Dirty water and air are sucked into a tank through its floor. They must come out above the highest water, or the tank would run back down the hose when the suction stops. We need the upright piece between two bought HDPE fittings, 200 a year.

Zero is the underside of the tank's floor. The lower fitting has a 40 mm socket that starts 8 mm below zero and ends 8 mm above. Under the socket its bore is 34 mm. The upper fitting is a 90° bend that slips 20 mm over a 40 mm outside. The lowest point of its outlet is 6 mm above the end of your piece.

The highest water stands at about 231 mm. Pressure is the same inside and out. Grit, lint and detergent pass through, and the water in the tank sloshes when the machine brakes.

With no pressure across the wall, this is a plain length of pipe. I take HDPE pipe, 40 mm outside with a 3 mm wall, because it can be welded to the HDPE fitting below and detergent doesn't harm it. The 34 mm bore matches the fitting's, so there is no step to catch lint.

Sawn to 240 mm, it stands from 8 mm below zero to 232 mm. The bend's outlet then lies at 238 mm, about 7 mm above the highest water. That margin is small, so a sloshing tank may spill a little back into the hose.

The foot is welded into its 16 mm deep socket, which carries the sideways push of the water. The top stays plain, so the bend can be pulled off for cleaning. Both ends are cut square.

CAD program (build123d, mm):

```python
"""Riser. Here z = 0 is the pipe's foot, 8 mm below the underside of the tank's floor."""

import math
from build123d import *

def outline(points):
    """A face through (x, y) or (x, y, corner radius)."""
    face = Face(Wire.make_polygon([p[:2] for p in points]))
    for x, y, r in (p for p in points if len(p) > 2):
        face = face.fillet_2d(r, [min(face.vertices(), key=lambda v: math.hypot(v.X - x, v.Y - y))])
    return face if face.normal_at().Z > 0 else -face


def oblong(x0, x1, y0, y1, r=0):
    return [(x, y, r)[:3 if r else 2] for x, y in ((x0, y0), (x1, y0), (x1, y1), (x0, y1))]


def turned(profile, at=Plane.XY, mode=Mode.ADD, arc=(0, 360)):
    """A profile of (radius, z), revolved about the plane's z."""
    revolve(at * Rot(0, 0, arc[0]) * (Plane.XZ * outline(profile)), Axis(at.origin, at.z_dir), arc[1] - arc[0], mode=mode)


RISER_TUBE = (40, 3, 240)

d, wall, length = RISER_TUBE
with BuildPart() as riser:
    turned(oblong(d / 2 - wall, d / 2, 0, length))

result = riser.part
```
